Every servo ships with one control arm, which the customer pushes onto the output and screws down.

The output is a 25-tooth spline with 90° grooves, 5.9 mm over the teeth, 5.4 mm at the root and 3.6 mm long, tapped M3 from its end. The fixed case lies 0.5 mm below the spline's lower end and is 10.8 mm across there. The screw is M3 × 6 with a 5.6 mm pan head, 2.4 mm high; the spline's thread is 6 mm deep.

Pushrods of 1.2 mm wire hook on at radii from 7 to 16 mm, in several steps, on either side of the axis. The servo stalls at 0.73 N m. The arm must fit without rocking and come off again by hand. Used outdoors; 100,000 a year.

Rods may sit on either side, so there are two equal arms, each with four 1.4 mm holes at 7, 10, 13 and 16 mm. The inner hole is the hard case: 0.73 / 0.007 = 104 N, or 39 MPa under a 1.2 mm wire in an arm 2.2 mm thick. Glass-filled nylon carries that, and moulding forms the splined socket directly.

The socket is 3.0 mm deep and 0.02 mm under the spline's size, a push fit that does not rock. A chamfered mouth helps to find the teeth. The spline's tip meets the socket's floor, which is 1.2 mm thick, so the screw clamps the floor and still has 4.8 mm of thread. It also keeps the hub 1.1 mm off the case.

The arms taper from 9.4 to 4.8 mm as the bending falls toward the tip. A 12.5 mm disc joins them, and a raised ring surrounds the screw head.

The part in CadQuery (millimetres):

```python
"""Horn."""

import math
import cadquery as cq

EDGE_R = 0.2
LEAD_IN = 0.3
SPLINE_TEETH, SPLINE_D, SPLINE_ROOT_D = 25, 5.9, 5.4  # the standard 25T servo spline, with 90 degree grooves
NECK_D = 5.2
HORN_REACH, HORN_DISC_D, HORN_ROOT_W, HORN_TIP_W, HORN_TIP_R = 18.4, 12.5, 9.4, 4.8, 1.8
HORN_HUB_D, HORN_ARM_Z, HORN_ARM_T = 8.6, 3.0, 2.2
HORN_SOCKET_DEPTH, HORN_FLOOR, HORN_PRESS, HORN_HOLE_D = 3.0, 1.2, 0.02, 3.2  # a push fit on the spline
HORN_RING_D, HORN_RING_BORE, HORN_RING_H, HORN_GROOVE_D, HORN_GROOVE_DEPTH = 7.4, 5.8, 0.8, 9.4, 0.6
LINK_HOLE_D, LINK_HOLE_FIRST, LINK_HOLE_PITCH, LINK_HOLES = 1.4, 7.0, 3.0, 4


def level(z):
    return cq.Workplane("XY", origin=(0, 0, z))


def spline_outline(less=0.0):
    depth = SPLINE_D - SPLINE_ROOT_D
    return (
        cq.Sketch()
        .circle((SPLINE_D - less) / 2)
        .parray((SPLINE_ROOT_D - less) / 2, 0, 360, SPLINE_TEETH)
        .polygon([(0, 0), (depth, -depth), (depth, depth), (0, 0)], mode="s")
        .reset()
    )


def turned(profile):
    """A half section, as (diameter, height) corners, revolved about z."""
    return cq.Workplane("XZ").polyline([(d / 2, z) for d, z in profile]).close().revolve(360, (0, 0, 0), (0, 1, 0))


def make_horn():
    arm_top = HORN_ARM_Z + HORN_ARM_T
    root_x = math.sqrt(HORN_DISC_D ** 2 - HORN_ROOT_W ** 2) / 2
    half = [(HORN_REACH, HORN_TIP_W / 2), (root_x, HORN_ROOT_W / 2), (-root_x, HORN_ROOT_W / 2), (-HORN_REACH, HORN_TIP_W / 2)]
    link_holes = [(i * (LINK_HOLE_FIRST + k * LINK_HOLE_PITCH), 0) for i in (-1, 1) for k in range(LINK_HOLES)]
    horn = (
        level(HORN_ARM_Z)
        .polyline(half + [(-x, -y) for x, y in half])
        .close()
        .extrude(HORN_ARM_T)
        .edges("|Z and (>X or <X)")
        .fillet(HORN_TIP_R)
        .union(level(HORN_ARM_Z).circle(HORN_DISC_D / 2).extrude(HORN_ARM_T))
        .faces(">Z")
        .edges()
        .fillet(EDGE_R)
        .copyWorkplane(level(arm_top))
        .pushPoints(link_holes)
        .hole(LINK_HOLE_D)
    )
    horn = horn.union(level(0).circle(HORN_HUB_D / 2).extrude(HORN_ARM_Z))
    # groove and raised ring round the screw head
    horn = (
        horn.cut(level(arm_top).circle(HORN_GROOVE_D / 2).extrude(-HORN_GROOVE_DEPTH))
        .union(level(HORN_ARM_Z).circle(HORN_RING_D / 2).extrude(HORN_ARM_T + HORN_RING_H))
        .copyWorkplane(level(arm_top + HORN_RING_H))
        .cboreHole(HORN_HOLE_D, HORN_RING_BORE, arm_top + HORN_RING_H - HORN_SOCKET_DEPTH - HORN_FLOOR)
    )
    # socket for the 25T servo spline, with a chamfered mouth
    horn = horn.cut(level(0).placeSketch(spline_outline(HORN_PRESS)).extrude(HORN_SOCKET_DEPTH))
    mouth = SPLINE_D + LEAD_IN
    return horn.cut(turned([(0, 0), (mouth, 0), (NECK_D, (mouth - NECK_D) / 2), (0, (mouth - NECK_D) / 2)]))


result = make_horn()
```
